On a cleaning robot, sprung arms swing over a flat mounting face and press rollers against their tracks. This pin joins roller to arm, and also limits the swing. Heights are from the mounting face. The arm lies from 4 to 26.2 mm and has a reamed 12 mm bore for the pin. The roller's two ball bearings, 12 mm in bore and 24 mm over both, start at 29.2 mm, and their inner rings are 17.1 mm outside. A DIN 6799 clip for a 9 mm groove holds them. Below the arm, the face has a hole of 16 mm in some places and 20 mm in others. The pin must meet its rim after 4 or 6 mm of swing. The roller carries 170 N. Six a robot make 600 a year, for outdoor use.

A swing of 4 mm in a 16 mm hole and of 6 mm in a 20 mm hole both call for an 8 mm tail, so one pin serves both places. The tail reaches 4.8 mm below the face.

Above it comes a 12.04 mm seat, a press fit of 0.04 mm in the arm. A 16 mm collar 3 mm thick stops the pressing at the right depth, then carries the inner ring without touching the seal. The 12 mm journal is 24.3 mm long, which leaves the bearings 0.3 mm of play before the clip's groove.

The 170 N acts 15 mm above the arm, so the pin bends there with 2.6 N m, or 15 MPa. Aluminium is ample: I turn it from 6061 bar, journal end first, then seat and tail with the journal held, and anodise it with the fits masked.

The model, in CadQuery:

```python
"""Arm pin."""

import cadquery as cq

PLATE = 4.76
LEAD_IN = 0.5
BORE = 12
CLIP_GROOVE, CLIP_T = 9, 1.1  # DIN 6799
ROLLER_W = 24
STUD_STEP_D = 16
STUD_TIP = 2
JOURNAL_L, GROOVE_W = ROLLER_W + 0.3, CLIP_T + 0.05
ARM_T = 22.225
PIVOT_FOOT = 3
BUSH_FLANGE = 1
PIN_SEAT_D, PIN_TAIL_D = 12.04, 8
ARM_LOW = PIVOT_FOOT + BUSH_FLANGE
ARM_HIGH = ARM_LOW + ARM_T
RAIL_Y = 600
FRAME_Y = 554
STUD_L = RAIL_Y - FRAME_Y - PLATE - ROLLER_W / 2


def half_section(points):
    """A closed outline of (radius, height), to revolve about z."""
    return cq.Workplane("XZ").polyline(points).close()


def clipped_end(d, groove):
    """A journal's end, from its clip's groove on."""
    r, c, end = d / 2, LEAD_IN, groove + GROOVE_W + STUD_TIP
    return [(r, groove), (CLIP_GROOVE / 2, groove), (CLIP_GROOVE / 2, groove + GROOVE_W), (r, groove + GROOVE_W), (r, end - c), (r - c, end),
            (0, end)]


def roller_journal():
    return [(STUD_STEP_D / 2, STUD_L), (BORE / 2, STUD_L), *clipped_end(BORE, STUD_L + JOURNAL_L)]


def pin_shank():
    """From the tail's end to the collar."""
    tail, seat, c = PIN_TAIL_D / 2, PIN_SEAT_D / 2, LEAD_IN
    return [(tail - c, -PLATE), (tail, c - PLATE), (tail, ARM_LOW), (seat - c, ARM_LOW), (seat, ARM_LOW + 2 * c), (seat, ARM_HIGH),
            (STUD_STEP_D / 2, ARM_HIGH)]


def make_arm_pin():
    """Pressed into the arm up to its collar; its tail ends the arm's swing."""
    return half_section([(0, -PLATE), *pin_shank(), *roller_journal()]).revolve(360, (0, 0, 0), (0, 1, 0))


result = make_arm_pin()
```
